Three posts carry the tank plate of a robot's head above the neck. They stand on a 44 mm radius, 120 degrees apart.

Datum is the neck's top face. An M5 stud rises 13 mm from it into each post. The plate's underside has to lie 150 mm up; the plate is 3 mm thick and is held by M5 x 12 screws from above. On its way up each post passes a 13 mm hole in a plastic floor and a 14 mm hole in a circuit board.

The head weighs about 5 kg. Someone may also push it sideways with 100 N, 278 mm above the datum. There is some peroxide vapour. We use 900 posts a year.

A plain round bar is enough: 12 mm 6061-T6 aluminium, sawn, faced to 150 mm and tapped M5 at both ends. Facing matters more than anything else, since three equal lengths keep the plate level.

The 12 mm passes the 13 mm hole with 0.5 mm all round. For strength I take the 100 N push. Its 28 N m loads one post with 28 / (1.5 x 0.044) = 420 N, about 5 MPa over the drilled section. Each post also carries a third of the push as bending, 33 N x 75 mm = 2.5 N m, or 15 MPa. Together that is 20 MPa, far below what the alloy bears.

The threads are 15 mm deep, so the 13 mm stud doesn't bottom, and the core hole runs on for the tap. The ends have 0.5 mm chamfers, which find the holes in floor and board.

The part in FreeCAD (millimetres):

```python
"""Head post."""

import FreeCAD as App
import Part
from FreeCAD import Vector

PITCH = {3: 0.5, 4: 0.7, 5: 0.8, 6: 1}
HEAD_POST_D = 12
HEAD_POST = 150


def drill(part, places, d, depth):
    """Blind holes in the part, from these places (point, direction)."""
    return part.cut([Part.makeCylinder(d / 2, depth, point, direction) for point, direction in places])


def tap(part, places, d, depth):
    """Blind tapped holes, with the core hole that runs on under the thread."""
    part = drill(part, places, d, depth)
    return drill(part, places, d - PITCH[d], depth + 3 * PITCH[d])


d = HEAD_POST_D
length = HEAD_POST
thread = 5

bar = Part.makeCylinder(d / 2, length)
bar = bar.makeChamfer(0.5, [e for e in bar.Edges if isinstance(e.Curve, Part.Circle)])
ends = [(Vector(0, 0, length), Vector(0, 0, -1)), (Vector(0, 0, 0), Vector(0, 0, 1))]
bar = tap(bar, ends, thread, 3 * thread)

result = bar
Part.show(result)
```
